Between a motor's copper and its iron there has to be insulation in every slot: 98 enamelled wires of 0.56 mm, on supplies up to 460 V, are drawn in from the bore and later varnished. The slot runs straight through a 56 mm core; measured from the core's axis, its flat inner end is 4.7 mm wide at 33 mm radius, its sides open at 7.5° each, and its bottom is a 3.5 mm radius centred at 42 mm. A separate cap, drawn in with the coils, closes the inner end, and with 24 slots in a motor 72,000 pieces are needed a year.

The wires need a smooth, continuous barrier that costs them little room. A strip of polyester film, 0.25 mm thick, is cut and folded into a channel, which needs no mould even for 72,000 a year.

The channel follows the slot's two sides and round bottom, so it lies against the iron and passes heat once varnished. It is open towards the bore, because that is where the coils enter.

It is 62 mm long and stands 3 mm out of the core at each end. There the wires bend away over the sharp edge of the stack, and the overhang keeps them off it and lengthens the surface path from copper to iron.

The part in CadQuery (millimetres):

```python
"""Slot liner."""

import math
import cadquery as cq

CORE_L = 56
SLOTS, SLOT_IN, SLOT_OUT, SLOT_R = 24, 33, 42, 3.5
LINER_T = 0.25
LINER_L = CORE_L + 6
FLANK = 180 / SLOTS
FLANK_COS, FLANK_SIN = math.cos(math.radians(FLANK)), math.sin(math.radians(FLANK))


def polar(radius, angle):
    return radius * math.cos(math.radians(angle)), radius * math.sin(math.radians(angle))


def slot(inset=0):
    """Flank end (x, y) and half mouth width of a stator slot along +x, made smaller by inset."""
    x, y = polar(SLOT_R - inset, 90 + FLANK)
    mouth = y - (SLOT_OUT + x - SLOT_IN) * FLANK_SIN / FLANK_COS
    return SLOT_OUT + x, y, mouth


x_out, y_out, mouth_out = slot()
x_in, y_in, mouth_in = slot(LINER_T)

liner = (
    cq.Workplane("XY")
    .workplane(offset=-LINER_L / 2)
    .moveTo(SLOT_IN, -mouth_out)
    .lineTo(x_out, -y_out)
    .threePointArc((SLOT_OUT + SLOT_R, 0), (x_out, y_out))
    .lineTo(SLOT_IN, mouth_out)
    .lineTo(SLOT_IN, mouth_in)
    .lineTo(x_in, y_in)
    .threePointArc((SLOT_OUT + SLOT_R - LINER_T, 0), (x_in, -y_in))
    .lineTo(SLOT_IN, -mouth_in)
    .close()
    .extrude(LINER_L)
)

result = liner
```
